- Chassis of a toy robot's foot: it carries rollers, pawls and both leg links, and shows at toe and heel.
- Lengths are from the front ankle pin, heights from the floor.
- Steel pins, 2 mm by 14 mm, lie across the foot. They are knurled, and the knurls bite 0.1 mm more than the plain diameter. Ankles: 0 and 15 mm back, 31.3 high. Roller axles: 30 ahead and 16 back, 8 high. Pawls: 25.6 ahead and 20.4 back, 18.7 high.
- Rollers have 16 mm tyres. Everything on the pins is 9 to 9.2 mm wide.
- A pawl's tail, 4.2 mm behind its pin and 0.9 below, must stop after 15° of lift.
- Foot upper: rim 2 mm high, inside up to 45.8 mm wide. Two bosses end at height 9.1, 13 mm ahead and 14.5 to each side, and take 2.6 mm by 8 mm tapping screws from below.
- The toy may rock back on its heels.
- Load: 67 N down the leg. 400,000 a year.

All six pins have to stay parallel, so I carry them in one moulding: two upright cheeks on a 1.6 mm floor plate. The cheeks stand about 9.3 mm apart at the bottom and open slightly upward with the draft, which gives the rollers at least 0.3 mm of end play. The holes are 1.98 mm, a press fit: 0.02 mm on the plain diameter and 0.1 mm more under the knurls. At the ankle each cheek is 1.9 mm thick, so 67 N on one pin bears at 67/(2 × 2 × 1.9) = 9 MPa, which suits ABS.

The pin holes lie across the mould's draw. Two slides make all twelve, and I accept their cost because drilling them would be slower and less true.

Windows 15.2 mm long let the tyres through the floor. Beside each, a rib meets the pawl's tail at 15°. A 22 mm wide skid under the heel stands 0.5 mm off the floor and catches the toy when it rocks. Toe and heel caps are part of the piece, sprayed silver. Two posts with sunk screw heads meet the upper's bosses.

CAD program (build123d, mm):

```python
"""Sole. z = 0 is the underside of the floor plate, 1.5 mm above the floor; y runs backward from the front ankle pin."""

from contextlib import contextmanager
from functools import cache
from itertools import groupby
from math import atan2, cos, degrees, hypot, pi, radians, sin, tan
from build123d import *

def rect(x0, x1, y0, y1):
    return [(x0, y0), (x1, y0), (x1, y1), (x0, y1)]


def both(half):
    """A symmetric outline from its right half."""
    return half + [(-x, *rest) for x, *rest in reversed(half) if x]


def even_rows(rows):
    """Rows (y, half width, height, fullness) of a hull that is the same on both sides."""
    return [(y, -half, half, top, full) for y, half, top, full in rows]


WALL = 1.6
DRAFT = 1.5
SLOPE = tan(radians(DRAFT))
SCREW_HOLE = 2.8
WELL_D = 5.4
ANKLE_HIGH, IDLER_Y = 31.3, 15  # ankle pins above the floor; idler link behind the driving link
FOOT = even_rows([(-56, 13.5, 7.5, 0.7), (-53, 18.4, 10.2, 0.74), (-46, 21.8, 13.4, 0.78), (-35, 23.2, 18.6, 0.82), (-20, 24, 24, 0.88), (0, 24.5, 25.6, 0.88), (16, 24, 24, 0.84), (26, 21.8, 20.5, 0.78), (31.5, 16.5, 14.5, 0.7)])
SOLE_Z = 1.5
HEEL_Y = 35
SKID_Z = 0.5  # a skid under the heel catches the robot when it rocks back
TOE = both([(11.8, -58.8, 1.8), (16.4, -54, 1.8), (15, -45.2, 3)])
HEEL = even_rows([(26.4, 21.8, 20.8, 0.78), (31.5, 18.6, 17, 0.73), (HEEL_Y, 13.4, 12, 0.7)])
ROLLERS_Y = (-30, 16)
TYRE_D = 16
PAWL_PIVOT = (4.4, 10.7)
PAWL_TAIL, PAWL_LIFT, TYRE_WINDOW = (4.2, -0.9), 15, 7.6  # the tail meets a rib of the sole, so that the pawl can't fall over
PIN_D = 2
CHEEK_IN = 4.8
CHEEK_OUT = 6.9
FOOT_SCREWS, FOOT_SEAT = [(-14.5, -13), (14.5, -13)], 6
KNURL_PRESS = 0.02


def inset(points, by):
    """The corners of an outline, drawn either way round, with its sides moved in by one distance or by one each."""
    spots = [Vector(p[:2]) for p in points]
    steps = by if isinstance(by, list) else [by] * len(spots)
    way = 1 if sum(a.cross(b).Z for a, b in zip(spots, spots[1:] + spots[:1])) > 0 else -1
    inward = [Vector(0, 0, way).cross(b - a).normalized() for a, b in zip(spots, spots[1:] + spots[:1])]
    corners = []
    for k, spot in enumerate(spots):
        a, b, p, q = inward[k - 1], inward[k], steps[k - 1], steps[k]
        turn = a.cross(b).Z
        shift = a * p if abs(turn) < 1e-6 else Vector(p * b.Y - q * a.Y, q * a.X - p * b.X) / turn
        corners.append((spot + shift, turn * way > 0))
    return corners


def contour(points, by=0.0, r=0.0, height=lambda p: 0):
    """An outline moved in by so much, with its corners rounded by r or by their own third number."""
    corners, turns, edges = inset(points, by), [], []
    for k, (spot, convex) in enumerate(corners):
        back, on = corners[k - 1][0] - spot, corners[(k + 1) % len(corners)][0] - spot
        radius = points[k][2] if len(points[k]) > 2 else r
        if not radius:
            turns.append([spot])
            continue
        half = radians(back.get_angle(on)) / 2
        reach = max(radius - (by if convex else -by), 0.2) / tan(half)
        reach = reach if len(points[k]) > 2 else min(reach, 0.45 * back.length, 0.45 * on.length)
        middle = (back.normalized() + on.normalized()).normalized() * reach * (1 - sin(half)) / cos(half)
        turns.append([spot + back.normalized() * reach, spot + middle, spot + on.normalized() * reach])
    turns = [[Vector(p.X, p.Y, height(p)) for p in turn] for turn in turns]
    for turn, following in zip(turns, turns[1:] + turns[:1]):
        edges += [Edge.make_three_point_arc(*turn)] if len(turn) > 1 else []
        edges.append(Edge.make_line(turn[-1], following[0]))
    return Wire(edges)


def between(a, b):
    """The face between two edges: a plane or a cone where it can be."""
    if a.geom_type == GeomType.LINE:
        if abs((a @ 1 - a @ 0).cross(b @ 0 - a @ 0).normalized().dot(b @ 1 - a @ 0)) < 1e-7:
            return Face(Wire.make_polygon([a @ 0, a @ 1, b @ 1, b @ 0]))
    elif (b.arc_center - a.arc_center).cross(a.normal()).length + a.normal().cross(b.normal()).length < 1e-7:
        return Face.revolve(Edge.make_line(a @ 0, b @ 0), degrees(a.length / a.radius), Axis(a.arc_center, (a @ 0 - a.arc_center).cross(a % 0)))
    return Face.make_surface_from_curves(a, b)


def ruled(wires):
    """The solid between outlines of as many edges each."""
    sides = [between(a, b) for low, high in zip(wires, wires[1:]) for a, b in zip(low.edges(), high.edges())]
    return Solid(Shell([Face(wires[0]), *sides, Face(wires[-1])]))


@contextmanager
def in_one_go(builder):
    """Features that follow each other are added, or cut, together."""
    builder.waiting = []
    yield
    for mode, features in groupby(builder.waiting, lambda feature: feature.mode):
        add([solid for feature in features for solid in feature.solids()], mode=mode)


class Feature(BasePartObject):
    """A solid that is added or cut; twin gives it on both sides of x = 0, and lying exchanges its x and y."""

    def __init__(self, solid, twin=False, lying=False, mode=Mode.ADD):
        waiting = getattr(BuildPart._get_context(self), "waiting", None)
        solid = solid.mirror(Plane((0, 0, 0), z_dir=(1, -1, 0))) if lying else solid
        super().__init__(Compound([solid, solid.mirror(Plane.YZ)]) if twin else solid, mode=mode if waiting is None else Mode.PRIVATE)
        self.mode = mode
        if waiting is not None:
            waiting.append(self)


class Plate(Feature):
    """A drafted block with a bevel (rise, run) round its top; tilt is the top's rise along x and y from the outline's middle. With wall, the room inside it."""

    def __init__(self, points, top, bevel=(0, 0), r=0.0, base=0.0, wall=0.0, tilt=(0, 0), draft=DRAFT, **how):
        middle = sum((Vector(p[:2]) for p in points), Vector()) / len(points)
        rise, run = bevel
        if wall and rise:
            lean = atan2(run, rise)
            rise, run = max(rise - wall * (1 - tan(lean / 2)), 0.3), max(run - wall * (1 - tan(pi / 4 - lean / 2)), 0.3)
        top -= wall * hypot(1, *tilt)
        level = lambda drop: lambda p: top - drop + (p - middle).dot(Vector(tilt))
        taper = wall + (max(level(rise)(Vector(p[:2])) for p in points) - base) * tan(radians(draft))
        wires = [contour(points, wall, r, lambda p: base), contour(points, taper, r, level(rise))]
        super().__init__(ruled(wires + ([contour(points, taper + run, r, level(0))] if rise else [])), **how)


class Post(Feature):
    """A round boss, pin or hole, d across at z = start and narrowing toward z = end (widening, if draft is negative)."""

    def __init__(self, at, d, start, end, draft=0.6, **how):
        far = d / 2 - abs(end - start) * tan(radians(draft))
        seat = Plane((*at, start), x_dir=(cos(1), sin(1), 0), z_dir=(0, 0, end - start))
        super().__init__(Solid.make_cone(d / 2, far, abs(end - start), seat) if draft else Solid.make_cylinder(d / 2, abs(end - start), seat), **how)


def eased(rows, count):
    """Rows at even steps on curves that pass through the given ones and never overshoot them."""
    steps = [hypot(b[0] - a[0], max(abs(v - u) for u, v in zip(a[1:4], b[1:4]))) for a, b in zip(rows, rows[1:])]
    rates = [[(v - u) / h for u, v in zip(a, b)] for a, b, h in zip(rows, rows[1:], steps)]
    slopes = [rates[0], *([2 * p * q / (p + q) if p * q > 0 else 0 for p, q in zip(a, b)] for a, b in zip(rates, rates[1:])), rates[-1]]
    for i in range(count):
        s, k = i * sum(steps) / (count - 1), 0
        while k < len(steps) - 1 and s > steps[k]:
            s, k = s - steps[k], k + 1
        t, h = s / steps[k], steps[k]
        yield [(1 + 2 * t) * (1 - t) ** 2 * a + t * (1 - t) ** 2 * h * p + t * t * (3 - 2 * t) * b + t * t * (t - 1) * h * q for a, b, p, q in zip(rows[k], rows[k + 1], slopes[k], slopes[k + 1])]


@cache
def hull(rows, wall):
    rows = [list(row) for row in rows]
    slope = lambda k, i: (rows[min(k + 1, len(rows) - 1)][i] - rows[max(k - 1, 0)][i]) / (rows[min(k + 1, len(rows) - 1)][0] - rows[max(k - 1, 0)][0])
    rows = [[row[0], *(row[i] + wall * hypot(1, slope(k, i)) * (1 if i == 1 else -1) for i in (1, 2, 3)), row[4]] for k, row in enumerate(rows)]
    first, last, wires = rows[0][0] + wall, rows[-1][0] - wall, []
    rows[0][0], rows[-1][0] = first - 0.1, last + 0.1
    for y, x0, x1, top, full in eased(rows, 14):
        middle, reach, lean = (x0 + x1) / 2, full * (x1 - x0) / 2, full * top * SLOPE
        poles = [(x0, y, -0.3), (x0 + lean, y, full * top), (middle - reach, y, top), (middle + reach, y, top), (x1 - lean, y, full * top), (x1, y, -0.3)]
        wires.append(Wire([Edge.make_bspline(poles, [0, 0, 0, 0, 1, 1, 2, 2, 2, 2], 3), Edge.make_line(poles[-1], poles[0])]))
    return Solid.make_loft(wires).intersect(ruled([contour(rect(-99, 99, first, last), z * SLOPE, 0, lambda p: z) for z in (0, 60)])).solid()


class Hull(Feature):
    """A smooth body along y through rows (y, x0, x1, height, fullness): 0.55 is an ellipse, 1 nearly square. With wall, the room inside it."""

    def __init__(self, rows, wall=0.0, **how):
        super().__init__(hull(tuple(rows), wall), **how)


def prism(points, start, end):
    """A side outline of (y, z), drawn out along x."""
    with BuildPart() as body:
        with BuildSketch(Plane.YZ.offset(start)):
            make_face(contour(points).edges())
        extrude(amount=end - start)
    return body.part


def slant(point, normal, wall):
    """Cuts away what lies beyond a slanted plane."""
    way = Vector(normal).normalized()
    split(bisect_by=Plane(Vector(point) - way * wall, z_dir=way), keep=Keep.BOTTOM)


def moulding(skin, core):
    with BuildPart() as piece:
        add(skin)
        add(core, mode=Mode.SUBTRACT)
    return piece.part


def sole_pins():
    """The y and the height above the floor of axles, pawl pins and ankle pins."""
    axles = [(y, TYRE_D / 2) for y in ROLLERS_Y]
    return axles + [(y + PAWL_PIVOT[0], z + PAWL_PIVOT[1]) for y, z in axles] + [(0, ANKLE_HIGH), (IDLER_Y, ANKLE_HIGH)]


def toe_cap(wall):
    with BuildPart() as cap:
        Plate(TOE, 12.2, wall=wall, tilt=(0, 0.33))
        slant((0, -58.6, 7.4), (0, -1, 1), wall)
        for side in (1, -1):
            slant((side * 14, -56.3, 6), (side * 0.72, -0.7, 0.62), wall)
            slant((side * 16.2, -53, 8.6), (side, -0.12, 0.85), wall)
    return cap.part


def bumpers(wall):
    Feature(toe_cap(wall))
    Hull(HEEL, wall)


@cache
def sole_form():
    plan = both([(14, -50), *((half - WALL - 0.5, y) for y, _, half, _, _ in FOOT[2:-1]), (14.5, 28.5)])
    stop = TYRE_D / 2 + PAWL_PIVOT[1] + Vector(PAWL_TAIL).rotate(Axis.Z, -PAWL_LIFT).Y
    with BuildPart() as cheek:  # carries the pins
        add(prism([(-39, 1), (-37, 9), (-28, 19.9, 2), (-22, 19.9, 2), (-14, 9), (-9, 9), (-3.6, 32.9, 2), (18, 32.9, 2), (22.6, 19), (24.4, 14), (24.7, 1)], 0, 10))
        Plate(rect(CHEEK_IN - 0.15, CHEEK_OUT + 0.3, -45, 30), 34, draft=0.6, mode=Mode.INTERSECT)
    with BuildPart() as skin, in_one_go(skin):
        Plate(plan, WALL)
        bumpers(0)
        Feature(prism([(-59.9, 0), (-59.5, 3.6), (-59.3, 8.4), (-56.8, 11.7), (-52.6, 13.4), (-52.5, 11.4), (-56, 9.6), (-57.6, 7), (-57.8, 0)], -4.4, 4.4))  # block on the toe
        Feature(ruled([contour(rect(-11, 11, HEEL_Y - 1.4, HEEL_Y - 0.1), -z * SLOPE, 0, lambda p: z) for z in (SKID_Z - SOLE_Z, 0)]))
        Feature(cheek.part, twin=True)
        Plate(rect(-CHEEK_OUT, CHEEK_OUT, -12.2, -10.8), 8.5, draft=0.6)
        for y in ROLLERS_Y:  # stops for the pawls' tails
            Plate(rect(-CHEEK_OUT, -2.4, y + TYRE_WINDOW, y + TYRE_WINDOW + 1.4), stop - SOLE_Z, base=1, draft=0.6)
        for spot in FOOT_SCREWS:
            Post(spot, 8.2, 1, FOOT_SEAT + WALL, draft=1)
    with BuildPart() as core, in_one_go(core):
        bumpers(WALL)
        for y in ROLLERS_Y:
            Plate(rect(-CHEEK_IN + 0.15, CHEEK_IN - 0.15, y - TYRE_WINDOW, y + TYRE_WINDOW), WALL + 0.1, draft=0)
        for spot in FOOT_SCREWS:
            Post(spot, WELL_D + 0.2, 0, FOOT_SEAT, draft=1)
            Post(spot, SCREW_HOLE, 0, FOOT_SEAT + WALL + 0.5, draft=0)
    with BuildPart() as pins:
        with BuildSketch(Plane.YZ.offset(CHEEK_IN - 0.5)):
            with Locations([(y, z - SOLE_Z) for y, z in sole_pins()]):
                Circle((PIN_D - KNURL_PRESS) / 2)
        extrude(amount=4)
    return skin.part, core.part, pins.part


skin, core, pins = sole_form()
with BuildPart() as sole:
    add(moulding(skin, core))
    Feature(pins, twin=True, mode=Mode.SUBTRACT)

result = sole.part
```
